- Spans the two front posts of a pedestal and holds the one screw that keeps front cover and lid together.
- The posts are 38.1 mm square tubes, 135.8 mm apart inside, and end 820 mm above the floor.
- The screw is M5 x 10, midway between the posts at 788 mm. It passes the cover and the lid's tab, each 1.52 mm thick, before it reaches this part.
- Load: somebody pulling at the cover, taken as 300 N straight out at the screw.
- Wet, with detergent.
- 240 a year.

This is a short beam with a thread in the middle. A flat 304 bar, laser-cut to 135.8 x 38 mm, fits between the posts and is welded to them.

Thickness follows from the screw. After the two sheets it has 7 mm left, and a 6.35 mm plate uses nearly all of that: almost eight turns of M5, tapped straight into the bar, with no loose nut behind a closed cover.

Strength then comes free. 300 N in the middle of the span gives 10.2 N·m, and across the tapped hole the section bears it at about 46 MPa, against 190 at yield.

At 38 mm high and centred on the screw, the bar ends 13 mm below the posts' tops.

The part in build123d (millimetres):

```python
"""Tie bar, drawn lying flat: x runs from post to post, the screw's axis is x = y = 0, and z = 0 is the front face, against the lid's tab."""

from math import radians, sin, tan
from build123d import *

SKIN = 1.52
PLATE = 6.35
HALF_WIDTH = 800
PED_W = 215
PED_IN = HALF_WIDTH - PED_W
X0 = PED_IN + SKIN
X1 = HALF_WIDTH - SKIN
POST = 38.1
TIE_L = X1 - X0 - 2 * POST


def route(points, sizes, close=False):
    """A wire through corners; a size above zero rounds its corner, one below chamfers it."""
    points, runs = [Vector(p) for p in points], []
    for k, (p, size) in enumerate(zip(points, sizes)):
        if not size:
            runs.append([p])
            continue
        a, b = (points[k - 1] - p).normalized(), (points[(k + 1) % len(points)] - p).normalized()
        half = radians(a.get_angle(b)) / 2
        runs.append([p - a * size, p - b * size] if size < 0 else
                    [p + a * size / tan(half), p + (a + b).normalized() * size * (1 / sin(half) - 1), p + b * size / tan(half)])
    edges = []
    for run, following in zip(runs, runs[1:] + [runs[0] if close else runs[-1][-1:]]):
        if len(run) > 1:
            edges.append(Edge.make_line(*run) if len(run) == 2 else Edge.make_three_point_arc(*run))
        if (following[0] - run[-1]).length > 1e-6:
            edges.append(Edge.make_line(run[-1], following[0]))
    return Wire(edges)


def outline(corners):
    """A sketch through corners (x, y) or (x, y, size)."""
    face = Face(route([c[:2] for c in corners], [c[2] if len(c) > 2 else 0 for c in corners], close=True))
    return face if face.normal_at().Z > 0 else -face


def oblong(a, b, r=0):
    return outline([(-a / 2, -b / 2, r), (a / 2, -b / 2, r), (a / 2, b / 2, r), (-a / 2, b / 2, r)])


with BuildPart() as bar:
    extrude(oblong(TIE_L, 38), PLATE)
    Hole(5 / 2)

result = bar.part
```
